This plate closes a feeder's stand and carries its sound hood. Coordinates in mm from the bowl's axis: x right, y rear.

- Below: leg threads M8 at x ±155 and ±195, y ±160.
- Above: a 15 mm steel base plate carries the drive. Its tongue, 84 wide, runs out to 378 at 54°.
- Hood panels, 265 outside radius.
- Posts, 40 square, centred at (-259,-270), (-253,-95), (249,0) and radius 253.5 at 70°. Each has two M5 threads 28.3 apart, on lines at 45°, 45°, 135° and 115°.
- Each post may take 100 N sideways, 458 up.
- Pass bushes of 31 at the centre and 17 at (-218,-236) and (232,52), and a 15 tube at (-138.2,-196).
- Clear screw heads under the base plate: 16 wide at radius 162.5, every 90° from x; 13 wide, slanting, 298 and 341 out along 54°, 20 either side.
- Underneath, M4 cable mounts at (-84.5,-60.5) and (-140.5,-209.5).
- Keep it light. 100 yearly.

The steel plate above carries the drive, so the deck has little more than the hood to hold. Its worst load is a push on a post: 100 N × 458 mm = 46 N m. A strip as wide as the post, 40 × 8 mm less a 5.5 mm screw hole, has a section modulus of 368 mm³ and sees 125 MPa. 6061-T6 yields at about 275 MPa, so 8 mm of aluminium will do. The same plate in steel would weigh some 11 kg more.

The outline is a disc of 276 mm radius, because the rear post's outer corners reach 274 mm. Two tangents draw it out to a square corner under the front left post, and a tongue follows the base plate's.

It is laser cut and painted. The posts' 5.5 mm holes are drilled in a jig, and the two M4 holes tapped there. Holes of 20 mm surround the screw heads, so those screws clamp the base plate directly and can be reached from below.

CAD program (FreeCAD, mm):

```python
"""Deck."""

import FreeCAD as App
import Part
from FreeCAD import Vector
from math import acos, atan2, cos, degrees, hypot, radians, sin, sqrt, tan

CLEAR = {3: 3.4, 4: 4.5, 5: 5.5, 6: 6.6, 8: 9, 10: 11, 12: 13}
GRID = 40
STAND_W, STAND_D = 430, 360
LEG_X, LEG_Y = STAND_W / 2 - GRID, STAND_D / 2 - GRID / 2
LEG_Z, LEG_L = 80, 500
DECK_Z, DECK_T, DECK_R = LEG_Z + LEG_L, 8, 276
DECK_TOP = DECK_Z + DECK_T
BASE_T = 15
BASE_TOP = DECK_TOP + BASE_T
TONGUE_L, TONGUE_W = 378, 84
CABLE_HOLE = 30
HEAD_HOLE = 20
SENSOR_HOLES, SENSOR_HOLE = [(-218, -236), (232, 52)], 16
POST = 40
CORNER_X, CORNER_Y = -279, -290
CORNER_POST, LEFT_POST, RIGHT_POST = (CORNER_X + POST / 2, CORNER_Y + POST / 2), (-253, -95), (249, 0)
REAR_POST_R, REAR_POST_TURN = 253.5, 70  # the wall parts beside the hopper arm, so that its panels come off past it
POST_CORES = [(POST / 4, POST / 4), (-POST / 4, -POST / 4)]
SPACER_CIRCLE = 325
MAGAZINE_AT = (-178, -199.5)
ESCAPEMENT_TURN = 5
TUBE_D = 15
STROKE = 40
HOPPER_TURN = 54
ARM_X = 326
ARM_LEAN = 21
ARM_GRIP = 9
TIE_LUG = 11


def polar(radius, angle):
    return Vector(radius * cos(radians(angle)), radius * sin(radians(angle)), 0)


def circle_of(diameter, count, start=0):
    return [polar(diameter / 2, start + 360 * k / count) for k in range(count)]


def tangent(point, radius, side):
    """The angle at which a line from point touches the circle, anticlockwise (1) or clockwise (-1) from it."""
    return degrees(atan2(point.y, point.x) + side * acos(radius / hypot(point.x, point.y))) % 360


def turned(x, y, turn):
    """A place in the plane, turned about z."""
    return App.Placement(Vector(x, y, 0), App.Rotation(Vector(0, 0, 1), turn))


LEGS = [Vector(a * LEG_X, b * LEG_Y, 0) for b in (-1, 1) for a in (-1, 1)]
CORES = [Vector(s * GRID / 2, 0, 0) for s in (-1, 1)]
LEG_CORES = [leg + core for leg in LEGS for core in CORES]
REAR_POST = polar(REAR_POST_R, REAR_POST_TURN)
POSTS = [turned(*CORNER_POST, 0), turned(*LEFT_POST, 0), turned(*RIGHT_POST, 90), turned(REAR_POST.x, REAR_POST.y, REAR_POST_TURN + 180)]
POST_SCREWS = [post.multVec(Vector(x, y, 0)) for post in POSTS for x, y in POST_CORES]
ESCAPEMENT = turned(*MAGAZINE_AT, ESCAPEMENT_TURN)
HOPPER = turned(0, 0, HOPPER_TURN)
ARM = App.Placement(Vector(ARM_X, 0, BASE_TOP), App.Rotation(Vector(0, 1, 0), ARM_LEAN))
ARM_CORES = [Vector(a * GRID / 2, b * GRID / 2, a * GRID / 2 * tan(radians(ARM_LEAN))) for a in (-1, 1) for b in (-1, 1)]
TIE_MOUNTS = [turned(x, y, turn) for x, y, turn in ((-90, -70, 240), (-150, -215, 210))]  # under the deck, x along the cable
TIE_MOUNT_SCREWS = [mount.multVec(Vector(-TIE_LUG, 0, 0)) for mount in TIE_MOUNTS]


def holes(points, diameter):
    """Upright holes through the deck."""
    return [Part.makeCylinder(diameter / 2, DECK_T, Vector(point.x, point.y, 0)) for point in points]


# A disc, drawn out along two tangents to the points of its corner
corner = [Vector(CORNER_X, CORNER_Y + POST, 0), Vector(CORNER_X, CORNER_Y, 0), Vector(CORNER_X + POST, CORNER_Y, 0)]
corner_start = polar(DECK_R, tangent(corner[0], DECK_R, -1))
corner_end = polar(DECK_R, tangent(corner[-1], DECK_R, 1))

# The hopper arm's tongue, from where its sides leave the disc
root = sqrt(DECK_R**2 - (TONGUE_W / 2) ** 2)
tongue = [
    HOPPER.multVec(Vector(x, y, 0))
    for x, y in ((root, -TONGUE_W / 2), (TONGUE_L, -TONGUE_W / 2), (TONGUE_L, TONGUE_W / 2), (root, TONGUE_W / 2))
]

outline = Part.Wire(
    Part.makePolygon([corner_start, *corner, corner_end]).Edges
    + [Part.Arc(corner_end, polar(DECK_R, 0), tongue[0]).toShape()]
    + Part.makePolygon(tongue).Edges
    + [Part.Arc(tongue[-1], polar(DECK_R, 120), corner_start).toShape()]
)
deck = Part.Face(outline).extrude(Vector(0, 0, DECK_T))

bush_room = 2
heads = [HOPPER.multVec(ARM.multVec(core - Vector(0, 0, ARM_GRIP + 10))) for core in ARM_CORES]
deck = deck.cut(
    holes(LEG_CORES, CLEAR[8])
    + holes([Vector(0, 0, 0)], CABLE_HOLE + bush_room)
    + holes([Vector(x, y, 0) for x, y in SENSOR_HOLES], SENSOR_HOLE + bush_room)
    + holes([ESCAPEMENT.multVec(Vector(STROKE, 0, 0))], TUBE_D + 2)
    + holes(POST_SCREWS, CLEAR[5])
    + holes(TIE_MOUNT_SCREWS, 4)
    + holes(circle_of(SPACER_CIRCLE, 4), HEAD_HOLE)
    + holes(heads, HEAD_HOLE)
)

result = deck
Part.show(result)
```
